Sugar grains are blown up through the hollow shaft of a spinning head. A pipe that stands still has to carry them.

Heights are from the face on which its gland is seated:

- The gland clamps an 8 mm outside diameter, and reaches from 21 mm below to 6 mm above.
- Two bushes turn round the pipe at 3,500 rpm, with 8.2 mm bores, from 8 to 16 mm and from 106 to 114 mm.
- A deflector's tip hangs at 117.5 mm.
- A silicone hose of 7 mm bore is pushed on from below and needs 20 mm of pipe.
- Up to 4 g/s of sugar arrives through a 6.2 mm bore.

The upper end sits in a 180 °C head. Sugar touches the pipe, so it must be food-safe. Yearly need: 300.

Plain tube meets every point here, so it is sawn from stock 304 and passivated. The steel bears 180 °C, the sugar and an occasional rub from the bushes.

The outside is 8 mm for gland and bushes, which leaves 0.1 mm all round in each bush. A 1 mm wall gives a 6 mm bore, close to the 6.2 mm before it, so the pipe hardly throttles the air.

The length is 160 mm. The top ends 115 mm above the gland's seat, just past the upper bush and 2.5 mm under the deflector's tip. The bottom reaches 45 mm below the seat, so 24 mm stands out of the gland for the hose. The hose stretches by 1 mm to grip it, so no bead or barb is cut.

The model, in build123d:

```python
"""Sugar pipe. It stands on its lower end: z = 0 lies 45 mm below the gland's seat. PIPE_Z serves only to give the length."""

from build123d import *

def size(span):
    return span[1] - span[0]


PIPE_D = 8
PIPE_WALL = 1
PIPE_Z = (-80, 80)


def outline(points):
    return Face(Wire.make_polygon(points))


def lathe(profile):
    """Revolves (radius, z) points about Z."""
    revolve(Plane.XZ * outline(profile), Axis.Z)


def tube_profile(bore, outside, length):
    return [(bore / 2, 0), (outside / 2, 0), (outside / 2, length), (bore / 2, length)]


with BuildPart() as pipe:
    lathe(tube_profile(PIPE_D - 2 * PIPE_WALL, PIPE_D, size(PIPE_Z)))

result = pipe.part
```
